- The renewable cutting edge of a demolition grab's shell, which is 800 mm wide.
- Datum: the line where the two shells' edges meet when shut.
- It lies on the outside of a fixed lip, 20 mm thick and 760 mm wide, that covers 55 to 190 mm from the datum.
- Six M20 countersunk bolts come through the lip from inside, in a row 92.5 mm from the datum at 130 mm pitch, and stand out by 25 mm.
- Load at the edge: 35 kN outward in normal grip, 70 kN or more when one shell bites alone, sometimes on a short stretch.
- Scrapes over concrete, brick and steel all day. Site staff change it with hand tools.
- 300 a year plus spares.

The bolt row's distance from the edge suggests the width: at 185 mm the holes lie exactly in the middle. With both long edges bevelled, the worn blade is turned round and works again, which halves the spares.

Each bevel is 35 mm long and leaves a 12 mm land, since a sharp edge would chip on concrete. The grip pulls the edge away from the lip, so the blade bends at the bolt row, 92.5 mm back. If 70 kN falls on one bolt pitch, 130 mm less the nut's 50 mm recess, a 25 mm plate sees 70,000 x 92.5 / (80 x 25² / 6) = 777 MPa. Wear steel of 450 HB yields at about 1,100 MPa, so it takes that, and it resists the scraping.

The outside drags through rubble, so nothing may stand proud. Each nut sits in a recess 50 mm wide and 7 mm deep, on a 118 degree cone that centres it. Nearly 10 mm of plain 22 mm hole remains below. The blank is laser cut, then drilled and bevelled.

The model, in build123d:

```python
"""Wear blade. Bevelled on both edges, so that it can be turned."""

from build123d import *

SHELL_W = 800
BLADE_W, BLADE_T, BLADE_BEVEL, BLADE_LAND = 185, 25, 35, 12
BLADE_BOLTS, BLADE_PITCH, BLADE_HOLE = 6, 130, 22  # M20
BLADE_RECESS = 50
BLADE_SUNK = 7
BLADE_CONE = 118
BLADE_HOLES = [(BLADE_W / 2, (k - (BLADE_BOLTS - 1) / 2) * BLADE_PITCH) for k in range(BLADE_BOLTS)]
UP = (Align.CENTER, Align.CENTER, Align.MIN)
WEAR_SECTION = [(0, 0), (BLADE_W, 0), (BLADE_W, BLADE_LAND), (BLADE_W - BLADE_BEVEL, BLADE_T), (BLADE_BEVEL, BLADE_T), (0, BLADE_LAND)]

with BuildPart() as blade:
    with BuildSketch(Plane.XZ):
        Polygon(*WEAR_SECTION, align=None)
    extrude(amount=SHELL_W / 2, both=True)
    with Locations(*[(x, y, BLADE_T - BLADE_SUNK) for x, y in BLADE_HOLES]):
        Cylinder(BLADE_RECESS / 2, BLADE_SUNK, align=UP, mode=Mode.SUBTRACT)
        CounterSinkHole(BLADE_HOLE / 2, BLADE_RECESS / 2, counter_sink_angle=BLADE_CONE)

result = blade.part
```
